- Job: join the front and rear halves of a robot's plastic drum across the seam on each side, from inside.
- Shell: 4 mm ABS, a slight cone. Its inside radius is 277.6 at 185 mm above the floor and shrinks 0.14 per mm of height. The seam is a vertical gap of 0.8.
- The rear half goes on last and comes off for service. It is held at each side by one M4 × 12 button-head screw, square to the wall, 185 high and 14.7 behind the seam.
- The front half shows no screws here.
- Room: outside x = 250, where a wheel turns, and above 160 high.
- Load: a knee or a trolley nudging the seam. Indoors.
- 200 a year, two per robot.

The screw needs a thread that survives repeated service, behind a wall too thin to hold one. So a block is bonded inside the front half and reaches 26 mm across the seam on each side, with a heat-set M4 insert for the rear half's screw.

Its outer face follows the cone with 0.2 mm for glue. Printing PA12 from powder gives that curved face and the slanted holes without a tool. The inner face is flat at x = 266, clear of the wheel, which leaves about 8 to 13 mm of thickness. The block is 26 mm high.

Each insert's seat is 5 mm wide, with a 4.2 mm hole right through behind it for the screw's tip. As drawn, the seat is about 0.6 too narrow for the usual heat-set M4 insert, which would squeeze molten plastic out and sit badly. Both seats must be widened to 5.6 before the block is printed. There is a seat at both ends, though only the rear one is used. Turned half a turn about the robot's axis, the same block then fits the other side, and nobody has to sort left from right.

CAD program (CadQuery, mm):

```python
"""Drum block."""

import math
import cadquery as cq

BASE_WALL = 4
BOND = 0.2
DRUM_LINE = [(290, 125), (275, 232, 700), (240, 366, 330)]
DRUM_SEAM_Z = 185
INSERT_LENGTH = {3: 4, 4: 6}
INSERT_SINK = 0.5
SEAM_ANGLE = 5  # degrees; the drum's seam screws stand 2 less than this behind the seam

(r0, z0), (r1, z1, bend), (r2, z2, _) = DRUM_LINE
lower = math.atan((r0 - r1) / (z1 - z0))  # lean of the flank below the bend
upper = math.atan((r1 - r2) / (z2 - z1))  # and above it


def drum_body(inset):
    """The drum's lower flank and the bend above it, less inset."""
    run = bend * math.tan((upper - lower) / 2)
    centre_r = r1 + run * math.sin(lower) - bend * math.cos(lower)
    centre_z = z1 - run * math.cos(lower) - bend * math.sin(lower)
    start, bend_start, bend_end = (
        (r + length * math.cos(lean), z + length * math.sin(lean))
        for r, z, length, lean in (
            (r0, z0, -inset, lower),
            (centre_r, centre_z, bend - inset, lower),
            (centre_r, centre_z, bend - inset, upper),
        )
    )
    return (
        cq.Workplane("XZ")
        .moveTo(0, start[1])
        .lineTo(*start)
        .lineTo(*bend_start)
        .tangentArcPoint(bend_end, relative=False)
        .lineTo(0, bend_end[1])
        .close()
        .revolve(360, (0, 0, 0), (0, 1, 0))
        .rotate((0, 0, 0), (0, 0, 1), 180)  # keeps the seam edge away from the block
    )


def insert_seat(angle, wall=BASE_WALL):
    """The stepped hole for an insert, square to the drum's flank."""
    r = r0 - math.tan(lower) * (DRUM_SEAM_Z - z0)
    out = cq.Vector(math.cos(lower), 0, math.sin(lower))
    plane = cq.Plane(cq.Vector(r, 0, DRUM_SEAM_Z) - out * wall, (0, 1, 0), out)
    seat = cq.Workplane(plane).circle(5 / 2).extrude(-(INSERT_LENGTH[4] + INSERT_SINK))
    bore = cq.Workplane(plane).circle(4.2 / 2).extrude(-20)
    return seat.union(bore).rotate((0, 0, 0), (0, 0, 1), angle)


def seam_block(room, inner_x, z, half=26):
    """Lies across a side seam: bonded to the front half, with a seat at each end for the insert that takes the rear half's screw, so that one piece serves both sides."""
    body = (
        cq.Workplane("XY", origin=(inner_x, 0, z))
        .box(300 - inner_x, 2 * half, 26, centered=(False, True, True))
        .intersect(room)
    )
    for angle in (SEAM_ANGLE - 2, 2 - SEAM_ANGLE):
        body = body.cut(insert_seat(angle))
    return body


result = seam_block(drum_body(BASE_WALL + BOND), 266, DRUM_SEAM_Z)
```
